We need the cover of a mains-powered benchtop lab pump. It closes the top and both sides of a folded chassis and carries the handle. Measure x from the middle, y back from the chassis front, z up from the bench.

- Chassis: 147.4 mm wide, top corners rounded to 17.5 mm. Side outline (y, z): (0, 8), (0, 123), (42.7, 206.8), (231, 206.8), (231, 39), (218.5, 8). Each side has M4 threads at (11, 48), (38, 167), (220, 167), (220, 48).
- Handle: two feet with M5 threads on x = 0, at y = 90 and 184, screwed from below. It may pull up with 100 N.
- Earth: a lead connects inside the left wall at (75, 24).

Limits are 175 mm wide and z = 239. It is wiped daily with 70% ethanol. We build 3,000 a year.

The cover must close three sides, take 100 N at the handle and be earthed. I fold it from one 2 mm sheet of DC01 steel, laser cut and powder coated. A moulding tool this size is a lot to spread over 3,000 a year, and steel takes a welded earth tab.

It is 152 mm wide outside. The 148 mm inside leaves 0.3 mm for the coating on each side of the chassis. The top bends are 18 mm outside and 16 mm inside, which clears the chassis corners. The edges follow the chassis outline, 1 mm further out at front and back.

Eight 4.5 mm holes take the M4 screws, and two 5.5 mm holes the handle's. Each handle foot pulls 50 N at mid-span: 50 × 148 / 4 = 1,850 N mm. If only a 60 mm strip carries that, less its hole, the stress is 1,850 / (54.5 × 2² / 6) = 51 MPa. DC01 yields at about 140 MPa or more.

The part in build123d (millimetres):

```python
"""Cover."""

from math import radians, tan
from build123d import *

WIDTH, DEPTH, TOP_Z, FLOOR_Z = 152, 231, 209, 8
KNEE_Z = 123
SLOPE_ANGLE = 27
HEEL_Y, HEEL_Z = 218.5, 39  # the undercut at the foot of the back
COVER_T, COVER_R, COVER_PROUD = 2, 18, 1
COVER_SCREWS = [(11, 48), (38, 167), (220, 167), (220, 48)]  # y, z
HANDLE_Y = 137
HANDLE_PITCH = 94
M4_HOLE = 4.5
M5_HOLE = 5.5

brow = (TOP_Z - KNEE_Z) * tan(radians(SLOPE_ANGLE))
with BuildPart() as envelope:
    with BuildSketch(Plane.XZ):
        with Locations((0, FLOOR_Z)):
            shape = Rectangle(WIDTH, TOP_Z - FLOOR_Z, align=(Align.CENTER, Align.MIN))
        fillet(shape.vertices().group_by(Axis.Y)[-1], COVER_R)
    extrude(amount=2 * DEPTH, both=True)
    with BuildSketch(Plane.YZ):
        Polygon((-COVER_PROUD, FLOOR_Z), (HEEL_Y + COVER_PROUD, FLOOR_Z), (DEPTH + COVER_PROUD, HEEL_Z), (DEPTH + COVER_PROUD, TOP_Z),
                (brow - COVER_PROUD, TOP_Z), (-COVER_PROUD, KNEE_Z), align=None)
    extrude(amount=WIDTH, both=True, mode=Mode.INTERSECT)
skin = [f for f in envelope.faces() if abs(f.normal_at().Y) < 0.01 and f.center().Z > KNEE_Z / 2]
with BuildPart() as cover:
    thicken(skin, -COVER_T)
    with BuildSketch(Plane.YZ):
        with Locations(*COVER_SCREWS):
            Circle(M4_HOLE / 2)
    extrude(amount=WIDTH, both=True, mode=Mode.SUBTRACT)
    with Locations((0, HANDLE_Y, TOP_Z)), GridLocations(0, HANDLE_PITCH, 1, 2):
        Hole(M5_HOLE / 2)

result = cover.part
```
